- Link between a roll joint and a pitch joint of a robot arm near people. 200 a year, the same piece at two places.
- Datum: x along the roll axis, y along the pitch axis, origin where they cross.
- Roll joint: a sensor rim, 90 outside, 72 inside and 10 wide, with its face at x = 153. It has eight radial M4 threads at x = 158 and two 4 mm dowels at radius 40.5. The neighbour, 106 across, ends at x = 166; a face seal, 99.5 bore and 2.7 high, closes the gap.
- Pitch drive: enters from -y; flange 99 x 6, seat at y = -7; up to sixteen M3 screws on a 92.5 circle and a 3 mm dowel. Behind the flange it is 85 across to y = 54.5, then 62 to y = 87. Its rear needs access under a removable cover. Three clips on the cover catch behind the edge of a 76 mm window, 4 mm thick; two lips in the leads' port keep it from turning.
- Leads pass from joint to joint.
- Peak 167 N m. Wiped with disinfectant.

A smooth, curved hollow at 200 a year suits sand casting in A356 over a core. The wall is 4 mm. The narrowest part of the neck is about 68 mm across; taken as a round tube, 167 N m bends it to about 14 MPa, so stiffness and casting set the wall, not strength.

Machining is kept to three places: the pitch seat with its bores, the roll end and the cover's seam at y = 62. The pitch drive sits on a 12 mm bulkhead bored 86.5 mm, which passes its 85 mm body. A 76 mm window lets its 62 mm rear stand out under the cover, and an 18 mm wide port beside it passes the leads.

At the roll end a bore 12 mm deep slides over the sensor rim. Countersunk screws enter radially in a groove 25 mm wide and 1.5 mm deep, so that a rubber band can cover them flush. A rebate holds the face seal. Sixteen M3 threads serve drives with eight or sixteen screws. Paint closes the surface for wiping.

CAD program (CadQuery, mm):

```python
"""Shoulder link."""

import math
import cadquery as cq

PITCH = {2: 0.4, 2.5: 0.45, 3: 0.5, 4: 0.7, 5: 0.8, 6: 1, 8: 1.25, 10: 1.5, 12: 1.75}
CLEAR = {2.5: 2.9, 3: 3.4, 4: 4.5, 5: 5.5, 6: 6.6, 8: 9, 10: 11}  # ISO 273 medium
SUNK_HEAD, SINK = 2.24, 0.2  # ISO 10642 head over thread diameter; how far it lies under the face
LEAD = 0.5  # lead-in chamfers
SENSOR_T = 10
JOINT_PIN, SMALL_PIN = (4, 12), (3, 10)  # dowels

# the size 25 drives at both joints
SCREWS = 8  # in each bolt ring but the housing flange's
FLANGE_D, FLANGE_PCD, FLANGE_SCREWS = 99, 92.5, 16  # housing: flange diameter, flange's bolt circle, number of its screws
RIM_BORE, RIM_D, RIM_SCREW = 72, 90, 4  # torque sensor: rim's bore, rim's diameter, rim's screw
RIM_PCD = (RIM_BORE + RIM_D) / 2

SHOULDER_ROWS = (
    (53, -10, -53, -10, 53, 50, 2), (53, -7, -53, 6, 53, 50, 2), (53, -4, -53, 30, 53, 50, 2), (53, -2, -50, 60, 53, 50, 2),
    (54, 0, -40, 85, 51, 51, 2.1), (55, 2, -22, 99, 49, 53, 2.3), (57, 3, 4, 99, 46, 54, 2.4), (60, 3, 31, 95, 41, 53, 2.3),
    (65, 1, 57, 87, 37, 51, 2.1), (75, -7, 80, 75, 33, 50, 2), (87, -22, 98, 64, 35, 50, 2), (101, -41, 112, 57, 45, 50, 2),
    (118, -52, 125, 53, 52, 50, 2), (138, -53, 138, 53, 53, 50, 2), (152, -53, 152, 53, 53, 50, 2), (165, -53, 165, 53, 53, 50, 2),
)
WALL = 4
BULKHEAD, MOUTH, JOINT_GAP, OVERLAP, BAND_T = 12, 3, 1, 12, 1.5
PORT_W = 18
CATCH_T = 4  # thickness of the window's edge, behind which the cover's clips catch
FACE_SEAL, LIP_PRESS = (3, 2.7), 0.2  # lips that wipe across the joints' gaps: twice the width, height; how far they bend

COVER_Y = 62  # the cover's seam
WINDOW = 76  # diameter of the opening under the cover
PORT = (58, 72)  # centres of the cable port beside it
RING_W = 25  # band at the barrel's end
FACE_Y = SHOULDER_ROWS[0][1]
LOBE = SHOULDER_ROWS[0][4]
LENGTH = SHOULDER_ROWS[-1][0]
RADIUS = SHOULDER_ROWS[-1][4]
CATCH_Y = COVER_Y - CATCH_T  # behind the window's edge
SEAT_Y = FACE_Y + MOUTH  # the pitch drive's seat
SENSOR_X = LENGTH - OVERLAP  # the roll drive's torque sensor at its face
THROUGH_BORE = FLANGE_PCD - 6  # what the rear of a drive passes through, behind its seat
WEB_Y = COVER_Y - 6  # underside of the wall below the cover
BARREL_X = LENGTH - max(RING_W + 1, OVERLAP + 9)  # where the barrel's thick end begins
BAND_SEAT = 2 * (RADIUS - BAND_T)  # diameter under the band


def polar(r, angle):
    return r * math.cos(math.radians(angle)), r * math.sin(math.radians(angle))


def ring_of(pcd, count, start):
    """Points of a bolt ring."""
    return [polar(pcd / 2, start + k * 360 / count) for k in range(count)]


def mount_ring():
    """The screws that hold a drive in its link. They stand an eighth of a step beside the half steps from x, on both sides."""
    return [p for side in (1, -1)[:FLANGE_SCREWS // SCREWS] for p in ring_of(FLANGE_PCD, SCREWS, (180 + side * 45) / SCREWS)]


def blended(rows, steps=2):
    """Sections along a smooth curve that has the rows as its control points."""
    rows = [[2 * a - b for a, b in zip(rows[0], rows[1])], *rows, [2 * a - b for a, b in zip(rows[-1], rows[-2])]]
    weights = [((1 - t) ** 3, 3 * t ** 3 - 6 * t * t + 4, 3 * (t + t * t - t ** 3) + 1, t ** 3) for t in (k / steps for k in range(steps))]
    return [[sum(w * r[i] for w, r in zip(four, rows[k:k + 4])) / 6 for i in range(7)] for k in range(len(rows) - 3) for four in weights] + [rows[-2]]


def section_points(row, count=20):
    xi, yi, xo, yo, half, widest, full = row
    points = []
    for k in range(count):
        c, s = math.cos(2 * math.pi * k / count), math.sin(2 * math.pi * k / count)
        n = 2 if c > 0 else full
        out = (abs(c) ** n + abs(s) ** n) ** (-1 / n)
        f = (widest - (widest if c > 0 else 100 - widest) * c * out) / 100
        points.append(cq.Vector(xi + (xo - xi) * f, yi + (yo - yi) * f, half * s * out))
    return points


def section_wire(points):
    """Four smooth quarters through the points."""
    n, q = len(points), len(points) // 4

    def way(k):
        return ((points[(k + 1) % n] - points[k - 1]) * 8 - points[(k + 2) % n] + points[k - 2]) * (1 / 12)

    return cq.Wire.assembleEdges([
        cq.Edge.makeSpline(
            [points[(k + i) % n] for i in range(q + 1)],
            tangents=[way(k), way((k + q) % n)],
            parameters=list(range(q + 1)),
            scale=False,
        )
        for k in range(0, n, q)
    ])


def skin(wall=0):
    """The link's outer body, or the room that a wall of this thickness leaves inside it."""
    grid = [section_points(row) for row in blended(SHOULDER_ROWS)]
    if wall:
        def inward(i, k):
            around = grid[i][(k + 1) % len(grid[i])] - grid[i][k - 1]
            along = grid[min(i + 1, len(grid) - 1)][k] - grid[max(i - 1, 0)][k]
            return around.cross(along).normalized()

        sense = math.copysign(wall, -inward(0, 0).x)
        inner = [[p + inward(i, k) * sense for k, p in enumerate(points)] for i, points in enumerate(grid)]
        inner[0] = [cq.Vector(p.x, FACE_Y, p.z) for p in inner[0]]
        inner[-1] = [cq.Vector(LENGTH, p.y, p.z) for p in inner[-1]]
        grid = inner
    return cq.Workplane(obj=cq.Solid.makeLoft([section_wire(points) for points in grid]))


def about_pitch(*points):
    """A round piece about the pitch axis through corners (diameter, y)."""
    return cq.Workplane("XY").polyline([(d / 2, y) for d, y in points]).close().revolve(360, (0, 0), (0, 1))


def about_roll(*points):
    """A round piece about the roll axis through corners (diameter, x)."""
    return cq.Workplane("XY").polyline([(x, d / 2) for d, x in points]).close().revolve(360, (0, 0), (1, 0))


def above(y):
    return cq.Workplane("XY", origin=(0, y, 0)).box(400, 100, 200, centered=(True, False, True))


# The cored hollow: all inside the wall, less the web and the bulkheads.
# The foundry's radii of 3 are left off the inside corners of all castings
lobe_d, lobe_top = 2 * LOBE - 2, SEAT_Y + BULKHEAD
room = (
    skin(WALL)
    .cut(above(WEB_Y))
    .cut(cq.Workplane("XY", origin=(BARREL_X, 0, 0)).box(100, 200, 200, centered=(False, True, True)))
    .cut(about_pitch((0, FACE_Y - 1), (lobe_d, FACE_Y - 1), (lobe_d, lobe_top), (0, lobe_top)))
)

# The machined steps in the lobe from its face to the cover, with a lead-in at the mouth
under = min(WINDOW + 4, THROUGH_BORE)
lobe_bore = about_pitch(
    (0, FACE_Y - 1), (FLANGE_D + 2 * LEAD, FACE_Y - 1), (FLANGE_D + 2 * LEAD, FACE_Y), (FLANGE_D, FACE_Y + LEAD),
    (FLANGE_D, SEAT_Y), (THROUGH_BORE, SEAT_Y), (THROUGH_BORE, SEAT_Y + BULKHEAD + 1), (under, SEAT_Y + BULKHEAD + 1),
    (under, CATCH_Y), (WINDOW, CATCH_Y), (WINDOW, COVER_Y), (0, COVER_Y),
)

# The machined steps in the barrel from its end inward
barrel_bore = about_roll(
    (0, LENGTH + 1), (RIM_D + 2 * LEAD, LENGTH + 1), (RIM_D + 2 * LEAD, LENGTH), (RIM_D, LENGTH - LEAD),
    (RIM_D, SENSOR_X), (RIM_BORE, SENSOR_X), (RIM_BORE, BARREL_X - 1), (0, BARREL_X - 1),
)

port = (
    cq.Workplane("XZ", origin=(sum(PORT) / 2, COVER_Y, 0))
    .slot2D(PORT[1] - PORT[0] + PORT_W, PORT_W)
    .extrude(COVER_Y - WEB_Y + 1)
)


def end_rebate(d, x):
    return about_roll((d, x), (d + 9, x), (d + 9, LENGTH + 1), (d, LENGTH + 1))


casting = (
    skin()
    .cut(above(COVER_Y))
    .cut(room)
    .cut(lobe_bore)
    .cut(barrel_bore)
    .cut(port)
    .cut(end_rebate(BAND_SEAT, LENGTH - RING_W))
    .cut(end_rebate(FLANGE_D + 0.5, LENGTH - (FACE_SEAL[1] - JOINT_GAP - LIP_PRESS)))  # rebate for the roll joint's face seal
)

# Blind tapped holes for the pitch drive, drilled three pitches deeper, and its dowel
pitch_seat = cq.Workplane("XZ", origin=(0, SEAT_Y, 0))
casting = casting.copyWorkplane(pitch_seat).pushPoints(mount_ring()).hole(3, 8)
casting = casting.copyWorkplane(pitch_seat).pushPoints(mount_ring()).hole(3 - PITCH[3], 8 + 3 * PITCH[3])
casting = casting.copyWorkplane(pitch_seat).pushPoints([(FLANGE_PCD / 2, 0)]).hole(SMALL_PIN[0], SMALL_PIN[1] / 2 + 0.5)

# Radial ISO 10642 screws into the torque sensor's rim
for k in range(SCREWS):
    y, z = polar(1, k * 360 / SCREWS)
    place = cq.Plane(
        origin=(SENSOR_X + SENSOR_T / 2, y * BAND_SEAT / 2, z * BAND_SEAT / 2),
        xDir=(1, 0, 0),
        normal=(0, y, z),
    )
    casting = casting.copyWorkplane(cq.Workplane(place)).cskHole(
        CLEAR[RIM_SCREW], 2 * (SUNK_HEAD * RIM_SCREW / 2 + SINK), 90, depth=8
    )

# Dowels that carry the torque from the sensor's rim to the link
rim_pins = [polar(RIM_PCD / 2, -angle) for angle in (90 / SCREWS, 180 - 90 / SCREWS)]
casting = (
    casting.copyWorkplane(cq.Workplane("YZ", origin=(SENSOR_X, 0, 0)))
    .pushPoints(rim_pins)
    .hole(JOINT_PIN[0], JOINT_PIN[1] / 2 + 0.5)
)

result = casting
```
